This wall closes each end of a stacker crane's carriage and passes the forks' load to rollers on the mast; 240 a year. Heights are from the floor with the carriage down, widths from its centreline. Two bearers, 100 wide and 120 high, meet it at ±450, tops at 474. Ribs meet it at ±96, and a cross tube 1,020 long from 700 to 800. Outside sit roller blocks 200 wide, with M12 threads (0, 552), (±60, 608), (±60, 1,072) and (0, 1,128), and a safety gear with M16 threads (±55, 910). One end holds a junction box on four M5 screws, 190 x 140 apart about (290, 690); a 16 mm shaft passes at (-250, 515). Below lies a frame 330 wide, top at 390, with a 60 mm landing buffer. Forks out, one bearer pushes down 10.8 kN, the other pulls up 5.4, and rollers push 13.5 kN sideways at 570 and 1,110.

The main loads act in the wall's own plane or close to it, so one flat plate does the job: 12 mm S355, cut by laser. The ribs and cross tube stiffen it against the rest.

Its wings reach ±510 and down to 344, 10 mm below the bearers for a weld. Between them a notch rises to 487, so the carriage straddles the frame and the forks can go low. A foot for the landing buffer fits under the notch's edge.

A narrower upright, 260 wide, runs up to 1,160 for the upper rollers. Their push makes 13.5 x 0.3 = 4.05 kN m at its root, and 30 MPa. The inner corners there and in the notch have 40 mm radii.

The same plate serves both ends. It has the shaft's hole on either side, and the junction box's threads even where they stay empty. Two 12 mm holes take cable ties.

CAD program (build123d, mm):

```python
"""Carriage end.

Drawn flat: y is the height from the floor, and z points out of the carriage. x is the brief's at the end without the junction box.
The end with the box is the same plate turned half round, so its x is reversed: the box at (290, 690) meets the threads about (-290, 690).
"""

from build123d import *

CLEAR = {3: 3.4, 4: 4.5, 5: 5.5, 6: 6.6, 8: 9, 10: 11, 12: 13.5, 16: 17.5, 20: 22}
END_T = 12
WING_X = 510
WING_TOP = 810
NOTCH_X = 200
NOTCH_Z = 487
UPRIGHT_X = 130
UPRIGHT_TOP = 1160
BEARER_H = 120
BEARER_TOP = 474
BLOCK_Z = [530, UPRIGHT_TOP - 10]
BLOCK_SCREWS = [(-60, 78), (60, 78), (0, 22)]
SAFETY_Z = 910
SAFETY_BOLT_X = 55
TRIP_X = -250
TRIP_Z = 515
TRIP_D = 16
JUNCTION_X = 290
JUNCTION_Z = 690
JUNCTION_SCREWS = [(x, z) for x in (-95, 95) for z in (-70, 70)]
TIE_HOLE = 12
END_TIES = [(JUNCTION_X, z) for z in (590, 660)]
SIDES = (-1, 1)


def holes(d, points):
    with Locations(*points):
        Circle(d / 2, mode=Mode.SUBTRACT)


low = BEARER_TOP - BEARER_H - 10
half = [(NOTCH_X, NOTCH_Z), (NOTCH_X + 120, low), (WING_X, low), (WING_X, WING_TOP), (UPRIGHT_X, WING_TOP), (UPRIGHT_X, UPRIGHT_TOP)]
with BuildPart() as end:
    with BuildSketch() as outline:
        Polygon(*half, *[(-x, z) for x, z in half[::-1]], align=None)
        fillet([v for v in outline.vertices() if abs(v.X) < NOTCH_X + 1 and v.Y < UPRIGHT_TOP], 40)
        fillet([v for v in outline.vertices() if abs(v.X) == WING_X or v.Y == UPRIGHT_TOP], 8)
        holes(CLEAR[12], [(x, z0 - s * z) for z0, s in zip(BLOCK_Z, SIDES) for x, z in BLOCK_SCREWS])
        holes(CLEAR[16], [(s * SAFETY_BOLT_X, SAFETY_Z) for s in SIDES])
        holes(5, [(x - JUNCTION_X, JUNCTION_Z + z) for x, z in JUNCTION_SCREWS])
        holes(TRIP_D + 1, [(s * TRIP_X, TRIP_Z) for s in SIDES])
        holes(TIE_HOLE, END_TIES)
    extrude(amount=END_T)

result = end.part
```
